Eight steel needles, 1.27 mm thick and 9 mm apart, are rinsed in a basin on a laboratory deck, and the basin needs a cover that keeps the spray in. The basin's top is 88 x 110 mm. From its middle, the opening runs from x = -14 to 28 and over y = ±42, and the eight wells, 4.5 mm wide, lie in a row along y at x = -6, centred on y = 0. Two M4 screws at x = -26, y = ±36 pass down through the basin into the deck and are to hold the cover as well. Needles enter from above, and nothing may stand up in their way. The liquids are water, buffers and alcohol. 80 are needed a year.

Acetal takes water and alcohol, and a needle that touches it is not blunted. At 80 a year it is milled from plate; a mould would not pay.

The lid is 76 x 100 mm, so it overlaps the opening by at least 8 mm all round and stays inside the basin's edges. Eight 4.5 mm holes continue the wells upward. They leave a needle 1.6 mm of room on every side, while the rest of the opening is shut against spray.

The thickness of 8 mm comes from the screws. Their heads lie in counterbores 5 mm deep, 1 mm below the surface, and 3 mm of plastic remains under them. The same two screws clamp lid and basin, so the lid needs no fastening of its own.

The model, in build123d:

```python
"""Basin lid, drawn in its place on the machine: the basin's middle is at x = 478, y = 15, and its top, on which the lid lies, at z = 244."""

from typing import NamedTuple
from build123d import *

UP = (0, 0, 1)
DOWN = (0, 0, -1)
BOTH = (-1, 1)
STANDING = (Align.CENTER, Align.CENTER, Align.MIN)
CUT = Mode.SUBTRACT
CLEARANCE = {2: 2.4, 2.5: 2.9, 2.9: 3.4, 3: 3.4, 3.5: 4, 4: 4.5, 4.2: 4.8, 5: 5.5, 6: 6.6, 12: 13.5}  # ISO 273 medium
COUNTERBORE = {2: 4.4, 2.5: 5.2, 3: 6.5, 4: 7.8, 5: 9.5, 6: 11}
CAP = "ISO4762"
FLUSH = "ISO10642"
WELL = 9  # well pitch, ANSI/SLAS 4


class Screws(NamedTuple):
    """A set of like screws: where their heads bear, the way that the shanks point, what they clamp, and how deep the heads lie."""

    kind: str
    m: float
    length: float
    heads: list
    way: tuple
    grip: float
    sunk: float = 0


def row(count, pitch, middle=0):
    return [middle + (k - (count - 1) / 2) * pitch for k in range(count)]


DECK_Z = 200
BASIN_X, BASIN_Y, BASIN, BASIN_LID = 478, 15, (88, 110, 44), (76, 100, 8)
WELL_X = BASIN_X - 6
WELL_D = 4.5
BASIN_SCREWS = Screws(CAP, 4, 55, [(452, BASIN_Y + s * 36, DECK_Z + 47) for s in BOTH], DOWN, 47, 5)


def along(point, way, x=None):
    """A place at a point, with its z along a way."""
    return Location(Plane(point, x_dir=x, z_dir=way))


def slab(x, y, z, r=0, axis=Axis.Z, mode=Mode.ADD):
    """A block between two limits on each axis, with the edges along one axis rounded."""
    block = Solid.make_box(*(abs(b - a) for a, b in (x, y, z)), Plane(tuple(min(limits) for limits in (x, y, z))))
    add(block.fillet(r, block.edges().filter_by(axis)) if r else block, mode=mode)


def span(size, middle=0):
    return middle - size / 2, middle + size / 2


def pins(points, way, d, length, mode=Mode.ADD):
    with Locations(*[along(p, way) for p in points]):
        Cylinder(d / 2, length, align=STANDING, mode=mode)


def drill(points, way, d, depth):
    pins(points, way, d, depth, CUT)


def countersink(points, way, d, hole):
    with Locations(*[along(p, way) for p in points]):
        Cone(d / 2, hole / 2, (d - hole) / 2, align=STANDING, mode=CUT)


def clear(screws):
    """Clearance holes for a set of screws, counterbored or countersunk where the heads lie deep."""
    drill(screws.heads, screws.way, CLEARANCE[screws.m], screws.grip)
    if screws.kind == FLUSH:
        countersink(screws.heads, screws.way, 2.24 * screws.m, CLEARANCE[screws.m])
    if screws.sunk:
        drill(screws.heads, -Vector(screws.way), COUNTERBORE[screws.m], screws.sunk)


low = DECK_Z + BASIN[2]
with BuildPart() as lid:
    slab(span(BASIN_LID[0], BASIN_X), span(BASIN_LID[1], BASIN_Y), (low, low + BASIN_LID[2]), 3)
    drill([(WELL_X, y, low) for y in row(8, WELL, BASIN_Y)], UP, WELL_D, BASIN_LID[2])
    clear(BASIN_SCREWS)

result = lid.part
```
